This compound gear is the fastest one behind the motor in a servo: 2,600 rpm at 4.8 V, up to 16 mN m at stall. It turns on a fixed 1.5 mm steel pin. Take z from the underside of its wheel.

A thrust face lies at z -0.05, and the next gear on the same pin at z 3.8. A 9-tooth brass pinion drives it at 8.85 mm centres, z -0.8 to 1.7. It drives a 53-tooth wheel at 9.6 mm centres, z 1.5 to 3.3, which overlaps it. Both meshes: module 0.3, 20°, addendum 0.9 module, shift +0.3 on pinions and -0.3 on wheels. Fixed walls stand 7.95 mm from the axis.

The centres are set by a glass-filled case. Damp air, up to 55 °C, greased once for life. 300,000 a year.

The meshes call for a 50-tooth wheel and an 11-tooth pinion above it. The overlapping wheel starts at z 1.5, so this one has a face of 1.0 mm and passes it 0.5 mm clear.

At stall the small teeth carry at most 16 / 1.65 = 9.7 N. On 1.8 mm of face, with a form factor near 0.54, that is about 33 MPa; damp PA6 yields at about 45 at room temperature, but at only some 30 to 35 at 55 °C. Plain nylon therefore has no margin at stall in damp heat. Before the gear is made, its material must change to unfilled acetal (POM), which still yields at about 45 there and has no glass to wear the brass pinion. The teeth can stay as drawn.

They were drawn for nylon, which swells more than the case. The wheel's teeth are thinned by 0.048 mm each and its roots are 1.25 modules deep, so the fast mesh should stay free in damp heat; that is to be tested.

The gear is injection moulded, with teeth and bore in one half of the tool so that they run true. The bore is 1.54 mm and as long as the gear, 3.75 mm, with a lead-in at the bottom for the pin.

The part in CadQuery (millimetres):

```python
"""First gear."""

import math
import cadquery as cq

STAGE_1 = (0.3, 9, 50, 20)
STAGE_2 = (0.3, 11, 53, 20)
ADDENDUM, DEDENDUM = 0.9, 1.15  # x module: short teeth, whose tips keep a land
SHIFT = 0.3  # plus on pinions, minus on wheels
BACKLASH = 0.04  # x module, off each tooth
FAST_BACKLASH, FAST_DEDENDUM = 0.16, 1.25  # x module: the unfilled first wheel swells more than the case, so it has thinner teeth, and its stage deeper roots
ROOT_ROUND = 0.27  # x module, the depth of the rounded root
END_PLAY = 0.1
WHEEL_GAP = 0.5
HUB_GAP = END_PLAY / 2  # under this gear, and under the next one on the same pin
FACE_1 = 1.0
FACE_2 = 1.8
GEAR_1_Z = 24.0  # the wheel's underside, from the servo's base; the part itself is built from z 0
GEAR_2_Z = GEAR_1_Z + FACE_1 + WHEEL_GAP
GEAR_3_Z = GEAR_2_Z + FACE_2 + WHEEL_GAP
GEAR_BORE = 1.54


def polar(r, angle):
    return r * math.cos(angle), r * math.sin(angle)


def teeth(module, count, pressure_angle, shift, z, backlash=BACKLASH, dedendum=DEDENDUM):
    """An involute spur gear's section at height z, with a tooth on +x."""
    alpha = math.radians(pressure_angle)
    pitch_r = module * count / 2
    base_r, tip_r, root_r = pitch_r * math.cos(alpha), pitch_r + module * (ADDENDUM + shift), pitch_r - module * (dedendum - shift)
    foot_r = root_r + ROOT_ROUND * module
    start_r = max(base_r, foot_r)

    def half(r):
        roll = math.acos(min(base_r / r, 1))
        return (math.pi / 2 + 2 * shift * math.tan(alpha) - backlash) / count + math.tan(alpha) - alpha - math.tan(roll) + roll

    radii = [start_r + (tip_r - start_r) * f for f in (0, 0.2, 0.55, 1)]
    step = 2 * math.pi / count
    section = cq.Workplane("XY", origin=(0, 0, z)).moveTo(*polar(foot_r, -half(start_r)))
    for k in range(count):
        a = k * step
        if foot_r < base_r:
            section = section.lineTo(*polar(base_r, a - half(base_r)))
        section = (
            section
            .spline([polar(r, a - half(r)) for r in radii[1:]], includeCurrent=True)
            .threePointArc(polar(tip_r, a), polar(tip_r, a + half(tip_r)))
            .spline([polar(r, a + half(r)) for r in radii[-2::-1]], includeCurrent=True)
        )
        if foot_r < base_r:
            section = section.lineTo(*polar(foot_r, a + half(base_r)))
        section = section.threePointArc(polar(root_r, a + step / 2), polar(foot_r, a + step - half(start_r)))
    return section.close()


def pinion_teeth(stage, z=0, **form):
    return teeth(stage[0], stage[1], stage[3], SHIFT, z, **form)


def wheel_teeth(stage, z=0, **form):
    return teeth(stage[0], stage[2], stage[3], -SHIFT, z, **form)


def pin_bore(gear):
    """A compound gear's running bore, with a lead-in at its lower end."""
    mouth = cq.selectors.BoxSelector((-1, -1, -0.1), (1, 1, 0.1), boundingbox=True)
    return (
        gear.faces("<Z").workplane(origin=(0, 0, 0)).hole(GEAR_BORE)
        .faces("<Z").edges(mouth).chamfer(0.15)
    )


height = GEAR_3_Z - HUB_GAP - GEAR_1_Z
wheel = wheel_teeth(STAGE_1, backlash=FAST_BACKLASH, dedendum=FAST_DEDENDUM).extrude(FACE_1)
pinion = pinion_teeth(STAGE_2, FACE_1).extrude(height - FACE_1)

result = pin_bore(wheel.union(pinion))
```
